- Lid under a quadcopter's receiver housing; opened now and then, without tools, to reach the receiver.
- Datum: centre of the housing's lower rim; x across, y towards the tail, z up into the housing, mm.
- The rim is 16.4 x 34.8 outside and 14 x 32.4 inside.
- Each end wall has a notch 6 wide in its middle. The notch's lower edge, at z 6.9, is there to latch on.
- The housing's ceiling is at z 9.4.
- A dipole's sleeve, 3.2 across, lies across the housing at y -4.5 and must rest on the lid.
- The ground is 4.1 below the rim.
- 3,000 a year.

Tool-free opening means snap hooks, and polypropylene bends again and again without cracking.

Apart from a lip at the tail end, the lid is a 1.2 mm plate the size of the rim, which leaves 2.9 mm to the ground. Two hooks, 5 mm wide and 1 mm thick, stand at its ends. Their barbs clear the notch's edge by 0.2 mm and catch about 0.5 mm of wall. To pass the rim a hook bends 0.6 mm over 7.6 mm, which strains it by 1.5 x 1 x 0.6 / 7.6² = 1.6%, easy for this material. The sloped tips end at z 9, under the ceiling.

Barbs that are square underneath would miss tool-free opening: a pull doesn't free them, and a fingertip can't reach through the 6 x 2.5 mm opening to push them in, 1.2 mm from the wall's outer face. So the barbs' undersides slope at 45°, from z 6.9 at the hook to z 7.6 at the tip, and a pull on the lid bends the hooks inward. At a stiffness of 1,300 MPa, bending one takes 1300 x 5 x 1³ x 0.6 / (4 x 7.6³) = 2.2 N. With a friction of 0.3 on the slope, that is a pull of 2.2 x 1.3 / 0.7 = 4.1 N for each hook: easy by hand, and hundreds of times the lid's weight. A plate flush with the rim would leave nothing to pull on, so it has a lip, 3 mm past the rim at the tail end, on both sides of its notch.

The plate is notched below each barb. The mould reaches through there to form the barb's underside, so no slide is needed.

Two low ribs fit just inside the side walls and stop the lid shifting sideways. They begin behind the dipole's sleeve, which rests on the flat plate.

CAD program (build123d, mm):

```python
"""Bay cover."""

import math
from build123d import *

DRAFT = 0.7
BAY_HALF = 8.3
BAY_FRONT = 39
BAY_REAR = 74
BAY_Z = 4.1
BAY_WALL = 1.2
BAY_CATCH_Z = 11
HOOK_W, HOOK_T, HOOK_BARB, HOOK_L = 5, 1, 0.5, BAY_CATCH_Z - BAY_Z + 0.2
LIP = 3  # past the rim at the tail end, to pull the lid open
UP = (Align.CENTER, Align.CENTER, Align.MIN)


def neighbours(corners):
    """Each corner, with the directions to the one before and the one after."""
    points = [Vector(*c[:2]) for c in corners]
    return [(c, p, (points[k - 1] - p).normalized(), (points[(k + 1) % len(points)] - p).normalized()) for k, (c, p) in enumerate(zip(corners, points))]


def anticlockwise(corners):
    area = sum(a[0] * b[1] - b[0] * a[1] for a, b in zip(corners, corners[1:] + corners[:1]))
    return corners if area > 0 else corners[::-1]


def outline(corners, radius=0):
    """A face with straight sides. A corner (x, y, r) is rounded by r, the others by radius."""
    arcs = []
    for corner, p, back, on in neighbours(anticlockwise(corners)):
        r, half = corner[2] if len(corner) > 2 else radius, math.radians(back.get_angle(on)) / 2
        reach = r / math.tan(half)
        arcs.append((p + back * reach, p + (back + on).normalized() * (r / math.sin(half) - r), p + on * reach) if reach > 1e-6 else (p,))
    edges = []
    for arc, following in zip(arcs, arcs[1:] + arcs[:1]):
        edges += [Edge.make_three_point_arc(*arc)] if len(arc) > 1 else []
        edges.append(Edge.make_line(arc[-1], following[0]))
    return Face(Wire(edges))


def inset(corners, by):
    """The same outline with every side moved inward."""
    moved = []
    for corner, p, back, on in neighbours(anticlockwise(corners)):
        turn = on.cross(back).Z
        q = p + (back + on) * (by / turn)
        moved.append((q.X, q.Y, *(max(r - by * math.copysign(1, turn), 0.1) for r in corner[2:])))
    return moved


def rectangle(x0, x1, y0, y1, *radius):
    return [(x0, y0, *radius), (x1, y0, *radius), (x1, y1, *radius), (x0, y1, *radius)]


def tapered(low, z0, high, z1, plane=Plane.XY):
    """A solid with straight flanks between two outlines."""
    return Solid.make_loft([(plane.offset(z) * outline(c)).outer_wire() for c, z in ((low, z0), (high, z1))], ruled=True)


def drafted(corners, z0, z1, plane=Plane.XY, draft=DRAFT):
    """An outline at z0, drawn to z1 with draft."""
    return tapered(anticlockwise(corners), z0, inset(corners, abs(z1 - z0) * math.tan(math.radians(draft))), z1, plane)


def prism(corners, start, end, plane=Plane.XY):
    return Solid.extrude(plane.offset(start) * outline(corners), plane.z_dir * (end - start))


def pair(x, *rest):
    return [(x, *rest), (-x, *rest)]


HOOK_FACE = (BAY_REAR - BAY_FRONT) / 2 - BAY_WALL - 0.2

half = (BAY_REAR - BAY_FRONT) / 2 - 0.1
with BuildPart() as part:
    add(prism(rectangle(0.1 - BAY_HALF, BAY_HALF - 0.1, -half, half + LIP, 2.3), -BAY_WALL, 0))
    with Locations((0, HOOK_FACE + 3), (0, -HOOK_FACE - 3)):  # right through the lip
        Box(HOOK_W + 1, 6, 4, mode=Mode.SUBTRACT)
    for side in (1, -1):
        tip = HOOK_FACE + 0.2 + HOOK_BARB
        # the barb's underside slopes at 45 degrees, so that a pull frees it
        hook = [(HOOK_FACE, 0), (HOOK_FACE, HOOK_L - 0.2), (tip, HOOK_L + HOOK_BARB), (tip, HOOK_L + HOOK_BARB + 0.2), (HOOK_FACE - 0.2, HOOK_L + 1.9), (HOOK_FACE - HOOK_T + 0.15, HOOK_L + 1.9), (HOOK_FACE - HOOK_T, 0)]
        add(prism([(side * y, z) for y, z in hook], -3, 3, Plane.YZ) & drafted(rectangle(-HOOK_W / 2, HOOK_W / 2, -30, 30), 0, 10))
    with Locations(*pair(BAY_HALF - BAY_WALL - 0.75, 5.5)):
        Box(1, 16, 1.2, align=UP)

result = part.part
```
